Electrical pins leave a vacuum chamber through an alumina insulator, which sits at the end of a stainless steel neck. This ring joins the two and makes part of the vacuum wall.

- Datum: the floor of the neck's cup. The cup is 27 mm in bore and 6 mm deep, with an 18 mm opening through its floor.
- The insulator has a metallised spigot, 19.9 mm across and 3 mm long, that points into the neck. Its tip stands 5.6 mm above the datum. Behind the spigot is a shoulder of 21 mm.
- Vacuum inside, 1 bar of air outside; leak below 1e-9 mbar l/s.
- Repeated bakes at 250 °C must not crack the alumina, although steel grows more than twice as much.
- Two per product, 80 a year.

The difficulty is growth. Over a 230 K bake the steel cup outgrows alumina by about 0.06 mm across its bore (10e-6 × 230 × 27 mm). A stiff joint would put that into the ceramic.

So the ring is a thin sleeve with a brim, turned from Kovar, which grows much like alumina and brazes to both neighbours. The brim is 26.9 mm across and 0.6 mm thick and lies on the cup's floor. The sleeve is 20 mm in bore with a 0.4 mm wall.

Its last 3 mm surround the spigot. Below them 5 mm of wall touch nothing and can flex. Bending in such a sleeve fades over about 2 mm (√(10.2 × 0.4)), so little of the steel's movement reaches the ceramic.

The thin wall easily bears the air: 0.1 MPa × 10.4 / 0.4 gives 2.6 MPa around it. Both braze gaps are 0.05 mm a side, narrow enough to draw the filler in.

The part in build123d (millimetres):

```python
"""Seal ring."""

from build123d import *

CUP_BORE = 27
BRAZE_GAP = 0.05
SEAL_BORE, SEAL_WALL, SEAL_BRIM, SEAL_FREE, SEAL_LAP = 20, 0.4, 0.6, 5, 3  # Kovar; the free wall flexes between steel and alumina


def section(*corners):
    """The half section of a round piece, from (diameter, z) corners."""
    return Face(Wire.make_polygon([(d / 2, 0, z) for d, z in corners]))


brim, wall, top = CUP_BORE - 2 * BRAZE_GAP, SEAL_BORE + 2 * SEAL_WALL, SEAL_BRIM + SEAL_FREE + SEAL_LAP
with BuildPart() as ring:
    revolve(section((SEAL_BORE, 0), (brim, 0), (brim, SEAL_BRIM), (wall, SEAL_BRIM), (wall, top), (SEAL_BORE, top)), Axis.Z)

result = ring.part
```
